A propeller must be fixed to a plain motor shaft that has no flat, thread or key. Heights are from the top of the motor's turning boss.

- The shaft is 3.17 mm in diameter and ends at 9 mm.
- A loose washer, from 3 to 8.5 mm, supports the propeller. Its bore tapers from 7.14 to 6 mm over the lowest 2.67 mm, then stays at 6 mm.
- The propeller has a 5.1 mm bore and a hub 6 to 7.5 mm thick, standing on the washer.
- An M5 x 0.8 nut with 6.9 mm of full thread closes the stack at 0.5 N m.
- The rotor turns anticlockwise, seen from above, and drag must tighten the nut.
- It passes 0.08 N m and 4.3 N of pull at up to 11,500 rpm.
- 4,000 a year.

With nothing on the shaft to lock to, the grip has to come from squeezing it evenly. This piece is a tapered collet and threaded stud in one, turned from 7075-T6 so that bore, cone and thread run true.

The cone narrows from 8 to 5 mm over 7 mm, matching the washer's taper. Two crossed slits, 0.6 mm wide and 7.5 mm deep, make four jaws. The nut pulls with 0.5/(0.2 × 0.005) = 500 N. With friction of 0.15 that holds about 0.3 N m on the shaft, nearly four times the peak.

The reamed bore is 8.5 mm deep and takes 8 mm of shaft. Where slits and bore leave least metal, about 9.5 mm², the pull gives 53 MPa. The strong alloy keeps the rest for propeller strikes.

The right-hand thread is 8 mm long and stands 5.5 mm above a 7.5 mm hub. It starts low enough to clamp a 6 mm one.

The model, in CadQuery:

```python
"""Collet CCW. Heights are from its lower end, which stands 1 mm above the motor's boss."""

import math
import cadquery as cq

M5 = 5
SHAFT_D = 3.17
COLLET_D, COLLET_CONE, COLLET_L = 8, 7, 20.5
COLLET_BORE, COLLET_DRILL, COLLET_DRILLED = 8.5, 3, 9.2
COLLET_SLIT, COLLET_SLIT_L = 0.6, 7.5  # the jaws are free for 2.8 above the washer's cone
EDGE = 0.3  # chamfer of turned edges
LEAD_IN = 0.5  # chamfer of a thread's start
DRILL_POINT = 140


def point_depth(d):
    """How far a drill's point reaches past its full diameter."""
    return d / 2 / math.tan(math.radians(DRILL_POINT / 2))


collet = (
    cq.Workplane("XZ")
    .polyline([
        (SHAFT_D / 2 + EDGE, 0),
        (COLLET_D / 2, 0),
        (M5 / 2, COLLET_CONE),
        (M5 / 2, COLLET_L - LEAD_IN),
        (M5 / 2 - LEAD_IN, COLLET_L),
        (0, COLLET_L),
        (0, COLLET_DRILLED + point_depth(COLLET_DRILL)),
        (COLLET_DRILL / 2, COLLET_DRILLED),
        (COLLET_DRILL / 2, COLLET_BORE),
        (SHAFT_D / 2, COLLET_BORE),
        (SHAFT_D / 2, EDGE),
    ])
    .close()
    .revolve(360, (0, 0, 0), (0, 1, 0))
)

slit = cq.Workplane("XY").rect(2 * COLLET_D, COLLET_SLIT).extrude(COLLET_SLIT_L)
collet = collet.cut(slit).cut(slit.rotate((0, 0, 0), (0, 0, 1), 90))

result = collet
```
